Two angular contact bearings, 100 x 125 x 13 mm, carry a wheel on a fixed 99.98 mm seat. This part keeps their inner rings 12 mm apart, and its exact length sets the preload, although bearing widths vary from pair to pair. The rings' side faces reach out to 108 mm, where their seals begin, and another spacer of 118 mm bore turns around it. That one holds the outer rings apart, and its length too is ground for each wheel. A nut clamps the stack; allow 10 kN. The yearly need is 3,000.

Only the length and the parallelism of the faces are critical, and the length differs for each pair of bearings and its outer spacer. The part is therefore a plain ring, turned and parted from seamless S235 tube with some length to spare, then ground on both faces, parallel within 0.005 mm, to suit the measured pair and the measured length of the outer spacer.

A bore of 100.2 mm slides over the seat with 0.22 mm of play. The outside of 106 mm stays on the rings' faces, clear of the seals, and leaves 6 mm to the turning spacer. That gives 939 mm² of face: 10,000/939 = 11 MPa, so mild steel is enough. The clamp shortens the ring by less than a thousandth of a millimetre, which doesn't disturb the preload.

The part in CadQuery (millimetres):

```python
"""Inner spacer."""

import cadquery as cq

WHEEL_BEARING = (100, 125, 13)  # 71820 AC, angular contact at 25 degrees
WHEEL_BEARINGS_Z = (-26.5, -1.5)
INNER_SPACER_D, INNER_SPACER_BORE = 106, 100.2  # its length is ground to suit each pair of bearings, so that the nut preloads them lightly
SPACER_L = WHEEL_BEARINGS_Z[1] - WHEEL_BEARINGS_Z[0] - WHEEL_BEARING[2]

result = (
    cq.Workplane("XY")
    .circle(INNER_SPACER_D / 2)
    .circle(INNER_SPACER_BORE / 2)
    .extrude(SPACER_L)
)
```
